Third in a gearmotor's train, this gear runs loose on a fixed 2 mm steel pin between the crown gear's neck, which ends at z = 2.85 mm, and the housing's floor at 8.1. Both its partners turn on one axis 11.25 mm away and are acetal. The driver has 15 teeth of module 0.6, from z = 1.6 to 4.95, and must be slowed by 22:15. The output gear has 20 teeth of module 0.8 and 17.3 mm tips, from z = 5.0 to 7.9, and must turn 2.5 times slower than this one. With a wheel blocked it carries 109 mN m, friction apart. The air may be damp and the gears are greased. 40,000 a year.

The partners fix 22 teeth below and 8 above. I mould both in one piece, in nylon, since both partners are acetal.

Height is the tight size. The wheel must end under the output gear, so it stops at z = 4.75, 0.25 mm short of it. The pinion runs on to 7.8 and meets the output gear over 2.8 mm. That leaves 0.3 mm below the floor for nylon that swells in damp air.

With the load on one tip, the wheel's teeth see 6 x 15.0 x 1.14 / (1.85 x 1.12²) = 44 MPa and the pinion's about 44. Moist nylon yields near 45, so a blocked wheel takes both to their limit, with little in hand but the train's friction. The bore is 2.1 mm, for free running on the pin. Three gates are sunk 0.4 mm in dimples in the back, clear of the neck it rests on.

The part in CadQuery (millimetres):

```python
"""Compound gear."""

from math import acos, cos, pi, radians, sin, tan
import cadquery as cq

NYLON_END_PLAY = 0.3  # over the two nylon gears on the pin, which swell in damp air
PIN_PLAY = 0.1  # on the diameter of the gears that run on the ground steel pin
LEAD_IN = 0.3
BOX_W = 18.6
BOX_WALL = 1.2
BOX_SIDE = BOX_W / 2
BOX_FLOOR = BOX_SIDE - BOX_WALL
PIN_D = 2


class Teeth:
    def __init__(self, count, module, shift, tip_d, root_d):
        self.count, self.module, self.shift = count, module, shift
        self.tip_d, self.root_d = tip_d, root_d


COMPOUND = Teeth(22, 0.6, 0.25, 14.7, 11.8)
COMPOUND_PINION = Teeth(8, 0.8, 0.3, 8.3, 5)
PRESSURE_ANGLE, BACKLASH, ROOT_ROUND = 20, 0.12, 0.35  # degrees; in modules
GATES, GATE_AT, GATE_DIMPLE_D, GATE_DIMPLE_DEPTH = 3, 4, 1.8, 0.4  # each loose gear's gates lie sunk in dimples
COMPOUND_BACK, COMPOUND_STEP, COMPOUND_TOP = 2.9, 4.75, BOX_FLOOR - NYLON_END_PLAY


def polar(radius, angle):
    return radius * cos(angle), radius * sin(angle)


def involute(angle):
    return tan(angle) - angle


def base_radius(teeth):
    return teeth.module * teeth.count / 2 * cos(radians(PRESSURE_ANGLE))


def half_tooth(teeth, radius):
    """Half the angle that an involute tooth fills at that radius; it is radial inside the base circle."""
    alpha = radians(PRESSURE_ANGLE)
    at_pitch = (pi / 2 + 2 * teeth.shift * tan(alpha) - BACKLASH / 2) / teeth.count
    return at_pitch + involute(alpha) - involute(acos(min(base_radius(teeth) / radius, 1)))


def spur(teeth, z, gap=False):
    """A spur gear's outline at height z, with rounded roots. It has a tooth on +x, or a gap on -x."""
    root, tip, step = teeth.root_d / 2, teeth.tip_d / 2, 2 * pi / teeth.count
    foot = root + ROOT_ROUND * teeth.module
    start = max(base_radius(teeth), foot)

    def flank(radius, side, middle):
        return polar(radius, middle + side * half_tooth(teeth, radius))

    first = gap * (pi + step / 2)
    outline = cq.Workplane("XY", origin=(0, 0, z)).moveTo(*flank(foot, -1, first))
    for k in range(teeth.count):
        middle = first + k * step
        if start > foot:
            outline = outline.lineTo(*flank(start, -1, middle))
        outline = (
            outline.threePointArc(flank((start + tip) / 2, -1, middle), flank(tip, -1, middle))
            .threePointArc(polar(tip, middle), flank(tip, 1, middle))
            .threePointArc(flank((start + tip) / 2, 1, middle), flank(start, 1, middle))
        )
        if start > foot:
            outline = outline.lineTo(*flank(foot, 1, middle))
        outline = outline.threePointArc(polar(root, middle + step / 2), flank(foot, -1, middle + step))
    return outline.close()


def gate_dimples(z, radius=GATE_AT):
    """The hollows in a gear's back, at height z, that keep the stubs of its gates off all running faces."""
    dimple = cq.Solid.makeCone(GATE_DIMPLE_D / 2, (GATE_DIMPLE_D - GATE_DIMPLE_DEPTH) / 2, GATE_DIMPLE_DEPTH)
    return (
        cq.Workplane("XY", origin=(0, 0, z))
        .polarArray(radius, 0, 360, GATES)
        .eachpoint(lambda loc: dimple.moved(loc), useLocalCoordinates=True)
    )


gear = (
    spur(COMPOUND, COMPOUND_BACK, gap=True)
    .extrude(COMPOUND_STEP - COMPOUND_BACK)
    .union(spur(COMPOUND_PINION, COMPOUND_STEP, gap=True).extrude(COMPOUND_TOP - COMPOUND_STEP))
    .faces(">Z")
    .workplane(origin=(0, 0, 0))
    .hole(PIN_D + PIN_PLAY)
    .faces("<Z")
    .edges(cq.selectors.NearestToPointSelector((0, 0, COMPOUND_BACK)))
    .chamfer(LEAD_IN)
    .cut(gate_dimples(COMPOUND_BACK))
)

result = gear
```
